Each leg of a small helicopter ends in an ankle that joins its sloping tube to a flat foot. Three per aircraft make 60 a year.

Datum: the floor, with x measured outward from below the leg's top. The tube is 40 mm outside with a 2 mm wall, and comes down at 45°. The centre of its end is at x = 164, 64 mm up. A sleeve, 46 mm across and open below, covers the tube's upper side until 24.2 mm before its end.

The foot has a pocket from x = 149.8 to 218.3, 34.4 mm wide with 6.5 mm corners, with its floor 16 mm up and its rim at 24 mm. A ribbed pad, 60 x 19 mm with 7 mm corners, goes on the ankle's upper slope.

A hard landing pushes up with 650 N at x = 187. Expect wet grass, grit and knocks. All joints here are glued.

Tube, foot and pad meet at odd angles in a small space. Milling that from solid would take several set-ups for 60 pieces a year. Sintered PA12 gives the shape directly and takes knocks without denting. It is painted silver.

The tube enters a socket 24 mm deep and rests on its floor. Its end presses there with 650 x cos 45° / 239 mm² = 1.9 MPa, far below what nylon bears. The socket is 40.36 mm wide, which leaves 0.18 mm all round for glue. Its collar is 46 mm across, so it runs on flush from the sleeve with a wall of 2.8 mm. Towards the socket's floor this thins to 1.2 mm at the sides, and the pad's recess leaves 1.3 mm above the tube. The 15 N m of bending on that wall is to be tested.

Below the socket the body is solid, 34 mm wide, and drops straight into the foot's pocket, which takes side loads off the glue. The edges are rounded to 7 mm. A recess 1 mm deep places the pad and protects its edge.

CAD program (CadQuery, mm):

```python
"""Ankle."""

import math
import cadquery as cq

LEG_Z = 228
LEG_LEAN = 45
LEG_TUBE_D = 40
LEG_TUBE_ENDS = (46, 232)
SLEEVE_ENDS = (88.2, 207.8)
SHIN, HEEL_X, ANKLE_Z = 22.5, 150, 16  # the ankle's upper face from the axis, the reach of its heel, its underside
ANKLE_W, PAD_ENDS, PAD_W = 34, (222, 282), 19

# The leg's mid-section: x across the leg, y down its axis
lean = math.radians(LEG_LEAN)
LEG_AXIS = cq.Plane(origin=(0, 0, LEG_Z), xDir=(math.cos(lean), 0, math.sin(lean)), normal=(0, 1, 0))


def pad_plane():
    return cq.Plane(
        origin=LEG_AXIS.toWorldCoords((SHIN - 1, sum(PAD_ENDS) / 2)),
        xDir=LEG_AXIS.yDir,
        normal=LEG_AXIS.xDir,
    )


def pad_outline(grow=0):
    return (
        cq.Sketch()
        .rect(PAD_ENDS[1] - PAD_ENDS[0] + 2 * grow, PAD_W + 2 * grow)
        .vertices()
        .fillet(7 + grow)
    )


start = SLEEVE_ENDS[1] + 0.2
shin = [LEG_AXIS.toWorldCoords(p) for p in ((-19, start + 2), (SHIN, start + 2), (SHIN, PAD_ENDS[1] + 4))]
side = [*[(p.x, p.z) for p in shin], (shin[2].x, ANKLE_Z), (HEEL_X, ANKLE_Z), (HEEL_X, 40)]

# All side edges are rounded but those of the underside and of the end against the sleeve
body = (
    cq.Workplane("XZ")
    .polyline(side)
    .close()
    .extrude(ANKLE_W / 2, both=True)
    .faces("<Y or >Y")
    .edges("not(<Z or >Z)")
    .fillet(7)
)

socket = (
    cq.Workplane(LEG_AXIS)
    .polyline([
        (0, start),
        (22, start),
        (23, start + 1),
        (23, start + 9),
        (21.3, LEG_TUBE_ENDS[1] + 1),
        (12, LEG_TUBE_ENDS[1] + 22),
        (0, LEG_TUBE_ENDS[1] + 22),
    ])
    .close()
    .revolve(360, (0, 0, 0), (0, 1, 0))
)

tube = (
    cq.Workplane(LEG_AXIS)
    .moveTo(0, start - 30)
    .rect((LEG_TUBE_D + 0.36) / 2, LEG_TUBE_ENDS[1] - start + 30, centered=False)
    .revolve(360, (0, 0, 0), (0, 1, 0))
)

pad = cq.Workplane(pad_plane()).placeSketch(pad_outline(0.2)).extrude(10)

result = body.union(socket).cut(tube).cut(pad)
```
